In a robot's wrist, a short gear shaft runs in two angular contact ball bearings, back to back. This part keeps their outer rings apart.

- Bearings: 15 × 32 × 9 mm, ground as a pair for preload. The faces that look at each other are 16 mm apart.
- Housing: a bore of 32 mm that takes both bearings. The part slides in between them.
- A sleeve of 21 mm outside diameter and the same length sits between the inner rings and turns with the shaft.
- Preload is right only if both sleeves have the same length.
- At the joint's peak torque a bearing carries 1.6 kN.
- It runs in grease and is never adjusted later.
- 60 a year.

What matters here is length. If this sleeve and the one between the inner rings differ, the bearings lose their preload or run too tight. Both are therefore turned slightly long, then ground to 16 mm side by side in one setting, so they match whatever the exact size is.

The outside is 31.8 mm, 0.2 mm under the bore. The bearings' rings do the centring, and the sleeve slides in without catching. The bore is 27 mm, which leaves 3 mm all round the turning inner sleeve.

That makes a ring 2.4 mm thick with 222 mm² of end face. Even if the whole 1.6 kN went through it, the pressure would be 7 N/mm². C45 bar turns and grinds cleanly, and in grease it needs no coating.

The model, in build123d:

```python
"""Outer cross spacer."""

import math
from build123d import *

ADD = Mode.ADD


def sin(degrees):
    return math.sin(math.radians(degrees))


def cos(degrees):
    return math.cos(math.radians(degrees))


def rect(u0, u1, v0, v1, radius=0):
    return [(u0, v0, radius), (u1, v0, radius), (u1, v1, radius), (u0, v1, radius)]


def outline(corners):
    """A face through corners (u, v), or (u, v, radius) where they are rounded."""
    points, arcs = [Vector(*c[:2]) for c in corners], []
    for k, corner in enumerate(corners):
        p, radius = points[k], corner[2] if len(corner) > 2 else 0
        a, b = (points[k - 1] - p).normalized(), (points[(k + 1) % len(points)] - p).normalized()
        half = a.get_angle(b) / 2
        back = radius * cos(half) / sin(half)
        arcs.append((p + a * back, p + (a + b).normalized() * (radius / sin(half) - radius), p + b * back) if radius else (p, p, p))
    edges = []
    for arc, following in zip(arcs, arcs[1:] + arcs[:1]):
        if (arc[0] - arc[2]).length > 1e-6:
            edges.append(Edge.make_three_point_arc(*arc))
        if (arc[2] - following[0]).length > 1e-6:
            edges.append(Edge.make_line(arc[2], following[0]))
    face = Face(Wire(edges))
    return face if face.normal_at().Z > 0 else -face


def turned(profile, plane=Plane.XY, mode=ADD):
    """Revolves a half section (radius, height) about the plane's normal."""
    add(plane * Solid.revolve(Plane.XZ * outline(profile), 360, Axis.Z), mode=mode)


CROSS_BEARING = (15, 32, 9)
CROSS_BEARING_Y = (39, 64)
CROSS_SEAT = CROSS_BEARING[1]
CROSS_SPACER_LENGTH = CROSS_BEARING_Y[1] - CROSS_BEARING_Y[0] - CROSS_BEARING[2]
OUTER_SPACER_RADII = (CROSS_SEAT / 2 - 2.5, CROSS_SEAT / 2 - 0.1)

with BuildPart() as part:
    turned(rect(*OUTER_SPACER_RADII, 0, CROSS_SPACER_LENGTH))

result = part.part
```
